Two mower blades spin under a steel plate. This guard surrounds them, keeps out fingers and feet, and still lets grass in from front and rear.

- Datum: ground under the wheel axle, x forward, y left, z up, mm.
- Spindles at (120, -69) and (61, 69); blade radius 71. Blades cut at z 40 or, with another pair, z 30.
- Plate: underside at z 59.5, edge 90 from the line joining the spindles. It may be pierced for this part. Screw heads occupy it up to 55 from that line.
- A child's finger, taken as 5.6 across, must not pass the sides.
- The mower may drive one point of the guard against a fixed object with 180 N, rearward, at z 30.
- Wet grass, stones, sunlight from the side.
- 8,000 a year.

The grass must enter where a finger must not, so front and rear are combs of 36 fins each, running fore and aft. They are 2.6 mm thick at the foot on a 7.6 mm pitch, which leaves gaps of 5 mm at most. The flanks are closed walls with gussets.

The fins end at z 27, below the lower pair of blades. The inside stands 75 mm from the spindle line, 4 mm clear of the tips. The outside slopes from 90 mm at the plate to 80 mm at the foot, so each fin deepens toward its root.

With 180 N at z 30, the worst section is near z 44: 180 × 14 / 52 mm³ = 48 MPa. Glass-filled polypropylene bears that, and it takes up hardly any water.

One moulding gives all the fins, each drafted 0.8°. A 3 mm flange meets the plate, and ten pillars take screws through it.

The part in CadQuery (millimetres):

```python
"""Foot guard. Fins that run fore and aft comb the grass in to the blades; their gaps, 5 at most, keep out a child's finger (5.6).
Each is 11 deep at COMB_ROOT_Z and 14 under the flange, and takes the wheels' whole push, until the controller sees the overload and backs away.
They reach below the pair of blades that cuts at 30 as well."""

import math
import cadquery as cq

SIDES = (-1, 1)  # right, left
DRAFT, RIB_DRAFT = 1.0, 0.6
PILOT = {2.2: 1.8, 2.9: 2.3, 3.5: 2.8, 4.2: 3.4}  # cored holes for thread-forming screws
BELLY_Z = 62
CUTTERS = [(120, -69), (61, 69)]  # staggered: the two cuts overlap by 4, and the tips pass 8 apart
BLADE_R = 71
SHIELD_R = 90
SHIELD_T = 2.5
GUARD_ROOM_R, GUARD_OPENING_R, GUARD_WALL, GUARD_TOP = BLADE_R + 4, 66, 3, BELLY_Z - SHIELD_T
COMB_Z, COMB_ROOT_Z, COMB_FOOT_R, FIN_PITCH, FIN_T, FIN_DRAFT, FINS = 27, 48, 80, 7.6, 2.6, 0.8, 36
GUARD_SCREW_R, GUARD_SCREW_LANES, GUSSETS = 82, (-15, -8, 0, 8, 15), (-16, 0, 16)  # lanes count the gaps from the middle; gussets stand at these angles on each flank


def lean(height, draft=DRAFT):
    return height * math.tan(math.radians(draft))


def post(d, z0, z1, draft=RIB_DRAFT):
    """A round boss or core pin: d across at z0, narrowing toward z1 by the draft."""
    height = abs(z1 - z0)
    return cq.Solid.makeCone(d / 2, d / 2 - lean(height, draft), height, cq.Vector(0, 0, z0), cq.Vector(0, 0, math.copysign(1, z1 - z0)))


def rib(x0, x1, thick, z, draft):
    """A drafted rib along x, of that thickness at z and thicker toward the flange."""
    z0, z1 = COMB_Z - 1, GUARD_TOP - 1
    foot, root = (thick / 2 + lean(end - z, draft) for end in (z0, z1))
    return (
        cq.Workplane("YZ", origin=(x0, 0, 0))
        .polyline([(-foot, z0), (foot, z0), (root, z1), (-root, z1)])
        .close()
        .extrude(x1 - x0)
        .val()
    )


SPINDLE_LINE = cq.Vector(*CUTTERS[1]) - cq.Vector(*CUTTERS[0])
SHIELD_PLANE = cq.Plane(cq.Vector(*CUTTERS[0]) + SPINDLE_LINE * 0.5, SPINDLE_LINE, cq.Vector(0, 0, 1))  # x runs from the right spindle to the left
FIN_LANES = [(k - (FINS - 1) / 2) * FIN_PITCH for k in range(FINS)]


def round_cutters(radius, y, end):
    """The point at y that lies this far from the line between the spindles: ahead of it (end = 1) or behind it (-1)."""
    (x0, y0), (_, y1), along = *CUTTERS, SPINDLE_LINE.normalized()
    foot = min(max(y + end * radius * along.x, y0), y1)
    return x0 + (foot - y0) * along.x / along.y + end * math.sqrt(radius ** 2 - (y - foot) ** 2), y


GUARD_SCREWS = [round_cutters(GUARD_SCREW_R, lane * FIN_PITCH, end) for end in SIDES for lane in GUARD_SCREW_LANES]


def guard_outline(radius, z):
    """An oblong round both spindles, with corners 1 short of the full radius."""
    half, r = SPINDLE_LINE.Length / 2 + 1, radius - 1
    return (
        cq.Workplane(SHIELD_PLANE)
        .workplane(offset=z)
        .moveTo(-half, -radius)
        .hLine(2 * half)
        .tangentArcPoint((r, r))
        .vLine(2)
        .tangentArcPoint((-r, r))
        .hLine(-2 * half)
        .tangentArcPoint((-r, -r))
        .vLine(-2)
        .tangentArcPoint((r, -r))
        .close()
        .val()
    )


def guard_body(radius, z0, z1, draft):
    """All that lies within this radius of the line between the spindles."""
    ends = [guard_outline(radius, z0), guard_outline(radius - lean(abs(z1 - z0), draft), z1)]
    return cq.Workplane(obj=cq.Solid.makeLoft(ends, True))


def at_points(shape, points):
    return cq.Workplane("XY").pushPoints(points).eachpoint(lambda loc: shape.moved(loc))


under, flank, slope = GUARD_TOP - GUARD_WALL, FIN_LANES[-1], math.degrees(math.atan2(SHIELD_R - COMB_FOOT_R, GUARD_TOP - COMB_Z))

# wall, down to the foot on the flanks only
guard = guard_body(GUARD_ROOM_R + GUARD_WALL + 0.5, GUARD_TOP - 1, COMB_Z - 1, RIB_DRAFT).cut(
    cq.Workplane("XY").box(600, 2 * flank, COMB_ROOT_Z, centered=(True, True, False)).translate((100, 0, 0))
)

# comb and gussets; the gussets start inside the wall
fin = rib(-200, 400, FIN_T, COMB_Z, FIN_DRAFT)
gusset = rib(GUARD_ROOM_R + GUARD_WALL / 2, SHIELD_R + 2, FIN_T, COMB_Z - 1, RIB_DRAFT)
gusset_places = [
    cq.Location(cq.Vector(x, y, 0), cq.Vector(0, 0, 1), 90 * side + turn)
    for (x, y), side in zip(CUTTERS, SIDES)
    for turn in GUSSETS
]
guard = guard.union(at_points(fin, [(0, y) for y in FIN_LANES])).union(at_points(gusset, gusset_places))

# room for the blades, GUARD_ROOM_R at the underside of the flange, which then closes it
guard = guard.cut(
    guard_body(GUARD_ROOM_R - lean(GUARD_WALL, RIB_DRAFT), GUARD_TOP, COMB_Z - 2, -RIB_DRAFT)
).union(guard_body(SHIELD_R + 2, GUARD_TOP + 1, under, 0))

# sloping outside, screw bosses, opening and pilot holes
guard = (
    guard.intersect(guard_body(SHIELD_R, GUARD_TOP, COMB_Z, slope))
    .union(at_points(post(8.4, under + 1, COMB_ROOT_Z - 1, DRAFT), GUARD_SCREWS))
    .cut(guard_body(GUARD_OPENING_R, BELLY_Z, under - 1, -2))
    .cut(at_points(post(PILOT[4.2] + 0.1, GUARD_TOP, COMB_ROOT_Z - 1), GUARD_SCREWS))
)

result = guard
```
